The right arm of a toy robot houses a dart launcher, and this rear half must hold all its works when the front half closes on the plane through the barrel. From the barrel's axis at the catch's mid-height, the muzzle's 27 mm flange lies 20.1 to 22.3 mm below, and its 9 mm barrel ends 1.15 mm below; the catch, a plate 2 mm thick and 11 mm wide, ends 7 mm to the rear, moves 1.2 mm further and has a spring 7.5 mm long behind it; and an 8.8 mm plunger, which takes the dart's 4.2 mm tail, lands 2.5 mm above, under a spring that gives up to 4.8 N against a seat 25.9 mm above. The arm turns all round on an axis that leaves the shoulder's 1.6 mm wall 12.1 mm inboard and 41.5 mm above and dips 18 degrees outward, in an 11.25 mm hole against a sprung ring of 12 click teeth (0.2 N m); children pull it with 30 N, and 100,000 are needed a year. The front half's three screw bosses enter this half by 1.2 mm with 4 mm ends: one 4.3 mm inboard and 35 mm above, and one 10.5 mm to either side and 13.5 mm below.

All the works can be laid into an open half, so I mould it in ABS with 1.6 mm walls and let ribs do the holding. No separate frame is needed.

Two ribs trap the muzzle's flange with 0.15 mm on each side. The catch slides between the barrel's end, 0.15 mm under it, and the rib that the plunger lands on, 0.3 mm above it. Others steady the barrel, stop the catch after 1.2 mm and back its spring. The plunger slides between guides 9.2 mm apart and lands on a rib 1.2 mm thick, which has a 4.7 mm passage for the dart's tail. A further rib takes the launch spring.

Half of the shoulder pivot is moulded on: an 11 mm journal, a flange that keeps the arm from being pulled out, and a 7.4 mm stem to guide the click ring. A ridge under the flange drops between the ring's teeth. It has no stop, so the arm can turn freely round. Three wells take the screws' heads, which keeps them at the back.

The part in build123d (millimetres):

```python
"""Right arm rear.

It is drawn where it sits on the robot: x to the robot's left, y to its back, z up from the floor. The barrel's axis is at x = -68.8, y = 0,
and the catch's mid-height at z = 112.5. The armour is the shoulder's shell, in whose hole the arm turns; the detent is the click ring.
"""

import functools
import math
from bisect import bisect
from itertools import accumulate
from build123d import *

CUT = Mode.SUBTRACT
FRONT = -1
REAR = 1
WALL = 1.6
RIB = 1.3
DRAFT = 1
PILOT_D = 1.85
SCREW_CLEAR = 2.5
BOSS_D, SPIGOT_D, WELL_D, WELL_OUTSIDE = 4.3, 4, 5, 7.4
SPIGOT, SCREW_SEAT = 1.2, 2.7  # a boss enters the other half by SPIGOT; the screw's head bears SCREW_SEAT from the seam
ARM_DIP = 18  # the arm is posed about an axis square to the armour's outer face
ARM_X, ARM_Z = 56.7, 154
ARM_SEAT = Pos(ARM_X, 0, ARM_Z) * Rot(0, 90 + ARM_DIP, 0)  # its z points outward along that axis


def polar(centre, radius, angle):
    return centre[0] + radius * math.cos(math.radians(angle)), centre[1] + radius * math.sin(math.radians(angle))


PIVOT_D, STEM_D, STEM_END, PIVOT_BORE, PIVOT_FLANGE = 11, 7.4, -13.8, 4.4, (-2, -4.1)
DETENT_R = (8.3, 10.5, 10.8)
DETENT_ROOT = -5.5
KEY_W = 3
STOP_R = 14.5
ARM_RANGE = [-31, 181]  # for an arm with a stop, in degrees forward from hanging; this one has none, and clicks all round
UPPER_ARM = [(128, 60, 76.6, 8.3), (136, 60, 76.4, 8.3), (141, 58.8, 75.4, 8.4), (147, 56.5, 73.2, 8.6), (154, 54, 69.8, 8.8), (160, 53, 66.2, 8), (164.5, 53, 62.8, 6)]
UPPER_ARM_SCREW = 64.5, 147.5
GUN_X = 68.8
GUN_SCREWS = [UPPER_ARM_SCREW, (GUN_X - 10.5, 99), (GUN_X + 10.5, 99)]
GUN_END = 88
MUZZLE_D = 23.6
FLANGE_Z = GUN_END + 2.2, GUN_END + 4.4  # the muzzle's flange
BUTTON_Z, BUTTON_D, BUTTON_TRAVEL, CATCH_T = 112.5, 5.2, 1.2, 2
DART_D = 4.2
STROKE = 12
BARREL_D = 9
PLUNGER_D = 8.8
PLUNGER_FLANGE = 1.4
STOP_Z = BUTTON_Z + CATCH_T / 2 + 0.2 + RIB  # the rib that the plunger lands on
GUN_SEAT_Z = STOP_Z + STROKE + PLUNGER_FLANGE + 10
CATCH_END = 7
CATCH_SPRING = 0.3, 3.4, 7, 9.5, 7.5


def level(axis, height):
    return {"x": Plane.YZ.offset(height), "y": Plane.XZ.offset(-height), "z": Plane.XY.offset(height)}[axis]


def rect(u0, u1, v0, v1, radius=0):
    return [(u, v, radius) for u, v in ((u0, v0), (u1, v0), (u1, v1), (u0, v1))]


def both(half):
    """A symmetric outline from its half."""
    return [*half, *((-c[0], *c[1:]) for c in half[::-1] if c[0])]


def outline(corners, inset=0):
    """A closed wire through corners (u, v) or (u, v, radius), moved inward by inset."""
    points = [Vector(*c[:2]) for c in corners]
    hand = math.copysign(1, sum(a.cross(b).Z for a, b in zip(points, points[1:] + points[:1])))
    ends = []
    for k, corner in enumerate(corners):
        come, go = (points[k] - points[k - 1]).normalized(), (points[(k + 1) % len(points)] - points[k]).normalized()
        turn = math.atan2(come.cross(go).Z, come.dot(go))
        at = points[k] + Vector(-come.Y - go.Y, come.X + go.X) * (hand * inset / (1 + math.cos(turn)))
        if len(corner) > 2 and corner[2]:
            radius = max(corner[2] - inset * math.copysign(1, turn * hand), 0.2)
            reach = radius * math.tan(abs(turn) / 2)
            ends.append((at - come * reach, at + (go - come).normalized() * (radius / math.cos(turn / 2) - radius), at + go * reach))
        else:
            ends.append((at,))
    edges = []
    for here, after in zip(ends, ends[1:] + ends[:1]):
        if len(here) > 1:
            edges.append(Edge.make_three_point_arc(*here))
        edges.append(Edge.make_line(here[-1], after[0]))
    return Wire(edges)


def tiers(axis, corners, *steps):
    """An outline drawn along the axis through steps (height, inset): drafted walls and bevels."""
    return Solid.make_loft([level(axis, height) * outline(corners, inset) for height, inset in steps], ruled=True)


def slab(axis, corners, start, end, draft=DRAFT, inset=0):
    """An outline extruded from start to end, narrowing by the draft (widening if that is negative)."""
    if not draft:
        return Solid.extrude(Face(level(axis, start) * outline(corners, inset)), level(axis, end).origin - level(axis, start).origin)
    return tiers(axis, corners, (start, inset), (end, inset + abs(end - start) * math.tan(math.radians(draft))))


def turned(axis, centre, profile):
    """A profile of corners (radius, height[, corner radius]) revolved about the axis through centre."""
    way = Vector(*(float(axis == a) for a in "xyz"))
    origin = level(axis, 0).from_local_coords(centre)
    out = level(axis, 0).x_dir * 0.6 + level(axis, 0).y_dir * 0.8
    return Solid.revolve(Face(Plane(origin, x_dir=out, z_dir=out.cross(way)) * outline(profile)), 360, Axis(origin, way))


def rod(axis, centre, diameter, start, end, draft=0.5):
    """A pin, boss or hole of that diameter at start, narrowing toward end by the draft (widening if that is negative)."""
    return turned(axis, centre, [(0, start), (diameter / 2, start), (diameter / 2 - abs(end - start) * math.tan(math.radians(draft)), end), (0, end)])


def bearing(axis, centre, diameter, start, end):
    """A bore, narrowest in its middle, where two core pins meet."""
    mouth = diameter / 2 + abs(end - start) / 2 * math.tan(math.radians(0.5))
    return turned(axis, centre, [(0, start), (mouth, start), (diameter / 2, (start + end) / 2), (mouth, end), (0, end)])


def beside(axis, seam, side):
    """All that lies on one side of a seam."""
    return slab(axis, rect(-300, 300, -300, 300), seam, seam + 300 * side, 0)


def boss(axis, centre, seam, side, depth=40):
    """The boss that a screw bites in, in the half on that side."""
    return rod(axis, centre, BOSS_D, seam - side * 2, seam + side * depth, -0.5)


def spigot(axis, centre, seam, side):
    """The boss's end, which enters the other half and sets it."""
    return turned(axis, centre, [(r, seam - side * h) for r, h in ((0, 0), (SPIGOT_D / 2, 0), (SPIGOT_D / 2, SPIGOT - 0.3), (SPIGOT_D / 2 - 0.3, SPIGOT), (0, SPIGOT))])


def pilot(axis, centre, seam, side, depth):
    return rod(axis, centre, PILOT_D, seam - side * (SPIGOT + 1), seam + side * depth)


def well_tube(axis, centre, seam, side, depth=40):
    """The tube round a screw's well, in the half on that side."""
    return rod(axis, centre, WELL_OUTSIDE, seam - side * 2, seam + side * depth, -0.5)


def well(axis, centre, seam, side, depth=40):
    """The socket for the boss's spigot, the screw's hole, and the well for its head."""
    socket = SPIGOT_D / 2 + 0.08
    steps = [(0, -1), (socket + 0.3, -1), (socket + 0.3, 0), (socket, 0.3), (socket, SPIGOT), (SCREW_CLEAR / 2, SPIGOT), (SCREW_CLEAR / 2, SCREW_SEAT),
             (WELL_D / 2, SCREW_SEAT), (WELL_D / 2 + depth * math.tan(math.radians(0.6)), depth), (0, depth)]
    return turned(axis, centre, [(r, seam + side * h) for r, h in steps])


def screw_ribs(axis, places, seam, side, head_side):
    return [(well_tube if side == head_side else boss)(axis, at, seam, side) for at in places]


def screwed(shell, axis, places, seam, side, head_side, depths):
    """The half with its wells cut, or with its spigots and pilot holes."""
    with BuildPart() as half:
        add(shell)
        if side == head_side:
            add([well(axis, at, seam, side) for at in places], mode=CUT)
        else:
            add([spigot(axis, at, seam, side) for at in places])
            add([pilot(axis, at, seam, side, depth) for at, depth in zip(places, depths)], mode=CUT)
    return half.part


def section(x, y0, y1, z0, z1, n, mid, slope, side, dip=0):
    """The outline across X at x: y0 to y1 wide at height mid, z0 to z1 high. n: 2 an ellipse, 6 nearly square, (above, below) if they differ.
    Both halves lean in from mid by slope, the draft; their crowns lie back from x by dip."""
    y, half, edges = (y0 + y1) / 2, (y1 - y0) / 2, []
    for high, power in zip((z1 - mid, z0 - mid), n if isinstance(n, tuple) else (n, n)):
        lean = min(slope * abs(high), 0.6 * half)
        turns = [k * math.pi / 400 for k in range(401)]
        rise = [abs(math.sin(t)) ** (2 / power) if 0 < k < 400 else 0 for k, t in enumerate(turns)]
        fine = [(y + (half - lean * r) * math.copysign(abs(math.cos(t)) ** (2 / power), math.cos(t)), mid + high * r) for t, r in zip(turns, rise)]
        run = [0, *accumulate(math.dist(a, b) for a, b in zip(fine, fine[1:]))]
        spots = [(bisect(run, s := run[-1] * k / 12) - 1, s) for k in range(1, 12)]
        points = [fine[0], *([a + (b - a) * (s - run[i]) / (run[i + 1] - run[i]) for a, b in zip(fine[i], fine[i + 1])] for i, s in spots), fine[-1]]
        ways = [Vector(0, -lean, way * high).normalized() * (run[-1] / 12) for way in (1, -1)]
        edges.append(Edge.make_spline([Vector(x - dip * ((p[1] - mid) / high) ** 2, *p) for p in points], ways, parameters=list(range(13)), scale=False))
    return Wire([edges[side < 0], Edge.make_line((x, y0, mid), (x, y1, mid))] if side else edges)


def rounded(s, depth, how):
    """Rows that close the end s over depth: a "dome", or a barrel about "y"."""
    x, y0, y1, z0, z1, n, mid = s
    y, out = (y0 + y1) / 2, []
    for f in (0.12, 0.2, 0.3, 0.4, 0.5, 0.6, 0.7, 0.8, 0.87, 0.93, 0.97, 0.99, 1):
        fy = f if how == "dome" else 1
        out.append((x + depth * (1 - math.sqrt(1 - f * f)), y + (y0 - y) * fy, y + (y1 - y) * fy, mid + (z0 - mid) * f, mid + (z1 - mid) * f, n, mid))
    return out


def even(rows):
    """Rows at even steps, on curves that pass through the given ones and never overshoot them."""
    flat = [(*r[:5], *(r[5] if isinstance(r[5], tuple) else (r[5], r[5])), r[6]) for r in rows]
    steps = [math.hypot(b[0] - a[0], max(abs(v - u) for u, v in zip(a[1:5], b[1:5]))) for a, b in zip(flat, flat[1:])]
    rates = [[(v - u) / h for u, v in zip(a, b)] for a, b, h in zip(flat, flat[1:], steps)]
    slopes = [rates[0], *([2 * p * q / (p + q) if p * q > 0 else 0 for p, q in zip(a, b)] for a, b in zip(rates, rates[1:])), rates[-1]]
    out, count = [], max(round(sum(steps) / 5), 14)
    for i in range(count):
        s, k = i * sum(steps) / (count - 1), 0
        while k < len(steps) - 1 and s > steps[k]:
            s, k = s - steps[k], k + 1
        t, h = s / steps[k], steps[k]
        r = [(1 + 2 * t) * (1 - t) ** 2 * a + t * (1 - t) ** 2 * h * p + t * t * (3 - 2 * t) * b + t * t * (t - 1) * h * q for a, b, p, q in zip(flat[k], flat[k + 1], slopes[k], slopes[k + 1])]
        out.append((*r[:5], (r[5], r[6]), r[7]))
    return out


def laid(rows, wall, start, end):
    if wall:
        slope = lambda k, i: (rows[min(k + 1, len(rows) - 1)][i] - rows[max(k - 1, 0)][i]) / (rows[min(k + 1, len(rows) - 1)][0] - rows[max(k - 1, 0)][0])
        rows = [(r[0], *(r[i] + wall * math.hypot(1, slope(k, i)) * (1 if i % 2 else -1) for i in range(1, 5)), *r[5:]) for k, r in enumerate(rows)]
    for way, how in ((1, start), (-1, end)):
        first, rest = (rows[0], rows[1:]) if way > 0 else (rows[-1], rows[-2::-1])
        first = (first[0] + way * (wall if how else -0.3 * (wall > 0)), *first[1:])
        rows = ((rounded(first, way * max(how[0] - wall, 1), how[1]) if how else [first]) + rest)[::way]
    return even(rows)


def body(rows, at, wall=0.0, side=0, start=None, end=None, draft=1.5):
    """A smooth solid along at's X through rows (x, y0, y1, z0, z1, n, mid); start and end (depth, how) close it. side gives only what lies above or
    below mid. With a wall it is the room inside, which runs past the seam and past open ends; a negative wall gives the skin of raised panels."""
    rows = [(*r[:6], r[6] - side * (wall > 0)) for r in laid(rows, wall, start, end)]
    near = [(rows[max(k - 1, 0)], rows[min(k + 1, len(rows) - 1)]) for k in range(len(rows))]
    steep = [min(math.hypot(1, max(abs(b[1] - a[1]), abs(b[2] - a[2])) / (b[0] - a[0])), 4) for a, b in near]
    return Solid.make_loft([at * section(*r, math.tan(math.radians(draft)) * s, side) for r, s in zip(rows, steep)])


UPRIGHT = Plane((0, 0, 0), x_dir=(0, 0, 1), z_dir=(0, 1, 0))  # rows run up, and the halves are front and rear


@functools.cache
def upper_arm_bodies(side, wall=0):
    """The curved tube, and the ball on the armour."""
    tube = body([(z, inner, outer, -half, half, 2.1, 0) for z, inner, outer, half in UPPER_ARM], UPRIGHT, wall, side) - ARM_SEAT * beside("z", 1.6 + 0.8 * wall, -1)
    if wall:
        tube -= beside("z", 159, 1)
    ball = turned("z", (0, 0), [(0, 0.2 + wall), (2, 0.2 + wall), (14.7 - 2 * wall, 0.55 + wall), (14 - 1.8 * wall, 4.6 - wall / 4, 3 - wall), (6, 8.6 - wall, 14), (0, 8.6 - wall)])
    return tube, (ARM_SEAT * ball) & beside("y", -side * (wall > 0), side)


def arm_pivot(side, stop=False):
    """Journal, flange with the ridge that clicks over the detent, and the stem that the detent slides on."""
    journal, stem, (top, under) = PIVOT_D / 2, STEM_D / 2, PIVOT_FLANGE
    with BuildPart() as flange:
        add(rod("z", (0, 0), 2 * DETENT_R[2], 0, -5, 0))
        if stop:  # a sector that limits the turn; not used in this arm
            ends = [[polar(polar((0, 0), KEY_W / 2 + 0.01, way + turn), r, way) for r in (5, 25)] for way, turn in ((90 + ARM_RANGE[0], -90), (90 + ARM_RANGE[1], 90))]
            add(rod("z", (0, 0), 2 * STOP_R, 0, -5, 0) & slab("z", [*ends[0], (30, 0), *ends[1][::-1]], 0, -5, 0))
        add(slab("y", rect(-20, 20, top, under), 0, side * 16, 0.5), mode=Mode.INTERSECT)
    with BuildPart() as pivot:
        add(turned("z", (0, 0), [(0, 1.5), (7, 1.5), (7, 0.18), (journal, 0.12), (journal, -3), (stem, -3), (stem, STEM_END + 0.5), (stem - 0.4, STEM_END), (0, STEM_END)]))
        add([flange.part, slab("y", both([(2.15, under + 0.2), (0.5, DETENT_ROOT)]), 0, side * DETENT_R[1], 0)])
        add(beside("y", 0, -side), mode=CUT)
    return ARM_SEAT * pivot.part


def pivot_bore():
    return ARM_SEAT * rod("z", (0, 0), PIVOT_BORE, 3, STEM_END - 1.5, 0)


def gun_body(side, wall=0):
    """The launcher's drum, with its collar."""
    outside = [(0, GUN_END), (15.8, GUN_END + 0.6, 1.5), (18, 96, 8), (18.2, 116, 40), (16.3, 128, 4), (12.2, 129), (11.4, 133.8, 1), (0, 134.4)]
    inside = [(0, GUN_END + wall), (3, GUN_END + wall), (15.8 - 0.8 * wall, GUN_END + 0.2 + wall), (18 - wall, 96, 8), (18.2 - wall, 116, 40), (16.3 - wall, 128 - wall, 2.4), (12.2 - wall, 129 - wall),
              (11.4 - wall, 133.8 - wall), (0, 134.4 - wall)]
    return turned("z", (GUN_X, 0), inside if wall else outside) & beside("y", -side * (wall > 0), side)


def muzzle_key(play=0):
    return slab("z", rect(-MUZZLE_D / 2 - 1.2 - play, 1 - MUZZLE_D / 2, -1 - play, 1 + play), FLANGE_Z[0] + 0.5, GUN_END + 0.5 - 10 * play, 0)


def launcher_notches():
    """The ways of muzzle, barrel and dart."""
    return [rod("z", (GUN_X, 0), MUZZLE_D + 0.2, GUN_END - 1, FLANGE_Z[0] + 0.5, 0), Pos(GUN_X, 0, 0) * muzzle_key(0.1), rod("z", (GUN_X, 0), BARREL_D + 0.1, FLANGE_Z[0], BUTTON_Z - CATCH_T / 2),
            rod("z", (GUN_X, 0), DART_D + 0.5, BUTTON_Z, STOP_Z + 1, 0), pivot_bore()]


def button_hole():
    return bearing("y", (GUN_X, BUTTON_Z), BUTTON_D + 0.3, 1, -37.6)


def launcher_ribs(side):
    """Ribs that hold the muzzle's flange, guide catch and plunger and seat their springs."""
    across = lambda half, z0, z1, top=0: slab("y", rect(GUN_X - half, GUN_X + half, z0, z1), side * top if top else -side, side * 30, -0.5)
    low, high, channel = BUTTON_Z - CATCH_T / 2 - 0.15, STOP_Z - RIB, PLUNGER_D / 2 + 0.2
    ribs = [across(20, GUN_END - 1, FLANGE_Z[0] - 0.15), across(20, FLANGE_Z[1] + 0.15, FLANGE_Z[1] + RIB), across(7, low - 2 * RIB, low - RIB), across(7, high + 0.1, STOP_Z),
            across(9, GUN_SEAT_Z + 0.03, GUN_SEAT_Z + RIB), across(RIB / 2, STOP_Z - 0.5, GUN_SEAT_Z + 0.5, channel)]
    guide = [(channel, STOP_Z - 0.5), (channel + RIB, STOP_Z - 0.5), (channel + RIB, 132.4), (9, 132.4), (9, GUN_SEAT_Z + 0.5), (channel, GUN_SEAT_Z + 0.5)]  # above the drum it is one with the wall
    ribs += [slab("y", on_gun([(s * x, z) for x, z in guide]), -side, side * 30, -0.5) for s in (1, -1)]
    ribs += [slab("y", rect(GUN_X + s * 3.2, GUN_X + s * 5, low - 2, high + 1), CATCH_END + BUTTON_TRAVEL if side == REAR else -7, side * 30, -0.5) for s in (1, -1)]  # stops of the catch
    if side == REAR:
        ribs.append(across(4, low - 2, high + 1, CATCH_END + CATCH_SPRING[-1]))
    return ribs + screw_ribs("y", GUN_SCREWS, 0, side, REAR)


def on_gun(corners):
    return [(GUN_X + x, *rest) for x, *rest in corners]


def gun_crest(wall=0):
    shape = on_gun(both([(3.6, 96), (8.3, 104.5), (5.8, 116), (7.6, 123), (5, 127.3)]))
    return slab("y", shape, -12, -19.4 + wall, 3, wall) if wall else tiers("y", shape, (-13, 0), (-18.2, 0.1), (-21, 1.8))


def launcher_arm_half(side):
    """Drawn for the robot's left side, and mirrored at the end."""
    star = [polar((0, 95.4), 4.9 if k % 2 else 6.4, 90 + 30 * k) for k in range(12)]
    with BuildPart() as room:
        add([*upper_arm_bodies(side, WALL), gun_body(side, WALL)] + [gun_crest(WALL)] * (side == FRONT))
        add(launcher_ribs(side), mode=CUT)
    with BuildPart() as half:
        add([*upper_arm_bodies(side), gun_body(side)])
        for s, bottom, top in ((1, 111, 124), (-1, 104.5, 122.5)):  # a pad and a six-pointed stud on each flank
            add(tiers("y", on_gun(rect(s * 12, s * 19.8, bottom, top, 1.8)), (0, 0), (side * 6, 0.2), (side * 7.5, 1.3)))
            add(tiers("x", star, (GUN_X + s * 14, -0.2), (GUN_X + s * 18.2, 0), (GUN_X + s * 20, 2.4)) & beside("y", 0, side))
        add(turned("z", (GUN_X, 0), [(17.6, 102.5), (19, 101.3), (19, 103.7)]), mode=CUT)
        if side == FRONT:
            add(gun_crest())
            add(tiers("y", on_gun(rect(-4, 4, GUN_END + 1.3, 99)), (-14, 0), (-16, 0.1), (-19, 1.4)))
            add(slab("y", on_gun(both([(2.6, 97.5), (3.2, 102), (1.7, 106), (1.4, 122), (2.8, 127)])), -19.4, -22, -35), mode=CUT)  # its channel
            add(rod("y", (GUN_X, 101.5), 2.8, -18.8, -20, -35), mode=CUT)
        add(room, mode=CUT)
        add(arm_pivot(side))
        add(launcher_notches() + [button_hole()] * (side == FRONT), mode=CUT)
    return screwed(half.part, "y", GUN_SCREWS, 0, side, REAR, [6.3, 11, 11])


piece = launcher_arm_half(REAR)

with BuildPart() as other:
    add(piece)
    mirror(about=Plane.YZ, mode=Mode.REPLACE)

result = other.part
```
